The lead of a crawler's servo comes out through the bottom of its metal cup, and it needs something there to stop grit, chafing and tugs on the solder joints.

With z 0 at the cup's underside, the window is 3.0 x 5.6 mm with 1.3 mm corners and goes up to z 1.2. Over it is a recess of 3.6 x 6.4 mm up to z 1.7, flush with the window on one long side. The circuit board's underside is at z 1.9. The lead is three 1.1 mm cores side by side at 1.2 mm pitch, along the window's length, and it bends away just below the cup. There is 3 mm free under the cup for this part. Expect oil and grease. 20,000 a year.

Rubber can seal against both the cup and the lead without extra parts, and NBR stands the grease. It is moulded 0.15 mm a side larger than the window, 3.3 x 5.9 mm. Pushing it in squeezes it onto the three cores, whose slot is cut to the lead's own 3.5 x 1.1 mm. The rubber does not reach right in between the round cores, which are 0.1 mm apart, so by itself it would let oil and fine grit creep in there. The glue that holds the cores fills these gaps too.

A flange 0.7 mm thick fills the recess and reaches the board at z 1.9. It is trapped there, so a tug on the lead cannot draw the grommet out of the window. The flange overhangs the body on one long side and at both ends, as the recess does the window.

Held by the squeeze alone, the lead itself would slip through the grommet at a light tug. The squeeze, 0.3 mm in 2.2 mm of rubber, presses with about 0.5 MPa on two faces of 3.5 x 1.2 mm, and at a greasy friction of 0.2 that holds only about 1 N. So the cores are glued into the slot over its whole 3.7 mm, clean and dry, with a flexible adhesive that takes to NBR and to their insulation. After they are soldered, they are coated with it just below the board, and the cup with its grommet is slid up over them and closed while it is wet. A last drop at the slot's lower end closes the gaps between the cores. The slot's wall is 8.3 mm round and 3.7 mm long, about 30 mm2, so even at a modest 1 MPa the bond holds about 30 N.

Glue alone would not spare the joints if the cores ran straight from the grommet to the board. Under a tug of 10 N the rubber gives some tenths of a millimetre and the copper next to nothing, so the joints would still take nearly all of it. The cores need slack between the glue and the joints, and under the board there is no room for it. So the board's designer is asked to make its three lead holes one slot of 3.7 x 1.3 mm over the grommet's, and to put the lead's pads on the board's upper side, to either side of the position sensor's wires, where over 5 mm is free. The cores then pass up through the slot and turn over to these pads in loose loops, with 2 mm to spare when the glue sets. They are soldered there before the board goes in. With that slack, several times what the rubber gives, the tug does not reach the joints; with the three holes it would. The grommet suits the board's slot as it is, for its own slot lies right under it and its flange still meets the board all round.

Below the cup the body stands 1.8 mm proud, which keeps the lead's bend off the window's metal edge. The last 1.2 mm tapers to 2.4 x 5.0 mm, so that the grommet finds its way in from inside the cup.

CAD program (build123d, mm):

```python
"""Grommet. At the case's heights and at its free size: the cup's window squeezes it onto the lead."""

from build123d import *

ROOM_R = 1.3
Z_SHELF = 1.2
Z_BOARD = 1.9
GROMMET_X, GROMMET, GROMMET_TAPER, GROMMET_PROUD = 9.3, (3, 5.6), 0.3, 1.8
GROMMET_FLANGE, GROMMET_SQUEEZE = (3.6, 6.4), 0.15  # a side, so that it grips the lead
CORE_D = 1.1
CORE_PITCH = 1.2
CUT = Mode.SUBTRACT


def level(z):
    return Plane.XY.offset(z)


def flange_outline(inset=0.0):
    """The grommet's flange, flush with its body at the end wall."""
    with BuildSketch() as plan:
        with Locations((GROMMET_X + (GROMMET[0] - GROMMET_FLANGE[0]) / 2, 0)):
            RectangleRounded(GROMMET_FLANGE[0] - 2 * inset, GROMMET_FLANGE[1] - 2 * inset, ROOM_R - inset)
    return plan.sketch


def raise_up(outline, z0, z1, mode=Mode.ADD, taper=0):
    """Extrudes an outline from z0 to z1 in the part that is being built."""
    return extrude(level(z0) * outline, amount=z1 - z0, dir=(0, 0, 1), taper=taper, mode=mode)


def window_outline(inset=0.0):
    with BuildSketch() as plan:
        with Locations((GROMMET_X, 0)):
            RectangleRounded(GROMMET[0] - 2 * inset, GROMMET[1] - 2 * inset, ROOM_R - inset)
    return plan.sketch


with BuildPart() as grommet:
    loft([level(-GROMMET_PROUD) * window_outline(GROMMET_TAPER), level(-GROMMET_PROUD / 3) * window_outline(-GROMMET_SQUEEZE)])
    raise_up(window_outline(-GROMMET_SQUEEZE), -GROMMET_PROUD / 3, Z_SHELF)
    raise_up(flange_outline(-GROMMET_SQUEEZE), Z_SHELF, Z_BOARD)
    # The lead's slot: the cores are glued in over its whole length, and the glue fills the gaps between them
    with BuildSketch(level(-GROMMET_PROUD)):
        with Locations((GROMMET_X, 0)):
            SlotCenterToCenter(2 * CORE_PITCH, CORE_D, rotation=90)
    extrude(amount=GROMMET_PROUD + Z_BOARD, mode=CUT)

result = grommet.part
```
